Rain must not blow in where a drone's canopy ends and tubes and cables pass through. One barrier is fitted inside each end, 200 a year.

Measured from the middle of the end, at the canopy's rim:
- The opening is about 157 mm wide and 21 mm high inside, with rounded upper corners.
- Two 16 mm tubes cross it at 68 mm each way, 10 mm up.
- At 48.9 mm each way three cables lie one above another, two of 2.9 mm and on top one of 1.2 mm, between 2 and 9.2 mm up.
- In the middle is a battery socket, 16 mm wide, between 2.5 and 10.5 mm up. The foot under it is 28 mm wide and ends 4 mm inside the canopy's end.
- The lower cover's rim closes the opening from below, 1.8 mm up.
- The canopy, with the barrier in it, is lowered over tubes, cables and socket that are already in place. It comes off again for service.

Everything that crosses the opening is there before the canopy comes down, so each hole must open downward, and those for the tubes must close again under them. A soft, closed-cell foam can do that and soaks up no water. I laser-cut it from 5 mm sheet, and the canopy carries it, bonded in.

The outline is slightly larger than the opening: 158 mm wide, with its top 21.5 mm above the canopy's rim and the upper corners rounded by 11 mm. Its lower edge is 1 mm above that rim, so the lower cover presses 0.8 mm into it.

The tube holes are 14.6 mm across, which squeezes the foam 0.7 mm all round. Each has a mouth only 10 mm wide, which spreads over the tube and then springs back to that width under it. The socket's notch is 14.6 mm wide and ends 9.8 mm above the rim, with the same squeeze. The socket's foot dents the foam's lower edge by 1.5 mm at the back, which does no harm. The cables get plain slits, 1 mm wide, that end 9 mm above it, so the foam bears on the sides and the top of the 1.2 mm cable too. Slits 3 mm wide would leave 0.9 mm open on each side of it. As the canopy comes down, this thin cable enters first and parts the foam for the thicker two.

The barrier alone can't keep the rain out from below. Under each tube the mouth stays open above the lower cover's rim, by 0.2 mm in the middle and 2 mm at its edges. Under the socket 0.7 mm stays open, and under the lowest cable 0.2 mm. I therefore ask the lower cover's designer for strips of 2 mm closed-cell foam, bonded inside its rim. Those under each tube are 11 mm wide and the one under the socket 16 mm, and they stand 2.5 mm above the rim. Those under the cables are 4 mm wide and stand 1 mm above it. Without these strips, rain still blows in there.

CAD program (CadQuery, mm):

```python
"""Wing seal. Closed-cell foam, bonded into each end of the canopy; it comes down on the belly cover's rim."""

import math
import cadquery as cq

RAIL_D = 16
RAIL_Y = 68
LEG_LENGTH = 232
LEG_ANGLE = 33
FOOT_D = 11.6
TEE = 20
SOCKET_SEAT = 8  # the leg stops here
FRAME_Z = TEE / 2 + (SOCKET_SEAT + LEG_LENGTH) * math.cos(math.radians(LEG_ANGLE)) + FOOT_D / 2
CLAMP = (8, 32, 20)  # a pair of halves
LOWER_TOP = FRAME_Z - CLAMP[2] / 2
CANOPY_LAP = 2  # the rim hangs over the belly cover's as a drip edge
CANOPY_Z = FRAME_Z - RAIL_D / 2 - CANOPY_LAP
WING_SEAL, WING_SEAL_R = ((79, 1), (78.5, 20), (45, 21.5)), 11  # one side, from the canopy's rim up
WING_SEAL_T = 5
WING_SQUEEZE = 0.7
WING_MOUTH = 10  # stays open from below until the belly cover has foam strips inside its rim
LEAD_WAY = 3.4
RING_LUG = (30, 9, 4.6)
RING_SCREW = (11, 13.5)
RING_LUG_Y = RAIL_Y - RING_SCREW[1] + 0.6
LEAD_Y = RING_LUG_Y - (RING_LUG[1] + LEAD_WAY) / 2
XT60 = (16, 16, 8)
XT60_FOOT = 2.5


def mirrored(side):
    """A closed outline from its side in +x."""
    return [*side, *((-x, y) for x, y in reversed(side))]


axis, socket_top = FRAME_Z - CANOPY_Z, LOWER_TOP + XT60_FOOT + XT60[2] - CANOPY_Z
socket = (
    cq.Workplane("XY")
    .rect(XT60[1] - 2 * WING_SQUEEZE, 2 * (socket_top - WING_SQUEEZE))
    .extrude(WING_SEAL_T)
    .edges("|Z")
    .fillet(1)
)
seal = (
    cq.Workplane("XY")
    .polyline(mirrored(WING_SEAL))
    .close()
    .extrude(WING_SEAL_T)
    .edges("|Z and (not <Y) and (not >Y)")
    .fillet(WING_SEAL_R)
    .pushPoints([(-RAIL_Y, axis), (RAIL_Y, axis)])
    .circle(RAIL_D / 2 - WING_SQUEEZE)
    .cutBlind(WING_SEAL_T)
    .pushPoints([(-RAIL_Y, axis / 2), (RAIL_Y, axis / 2)])
    .rect(WING_MOUTH, axis)
    .cutBlind(WING_SEAL_T)
    .pushPoints([(-LEAD_Y, 0), (LEAD_Y, 0)])
    .slot2D(2 * axis - 2, 1, 90)  # closes on the thinnest lead, 1.2
    .cutBlind(WING_SEAL_T)
    .cut(socket)
)

result = seal
```
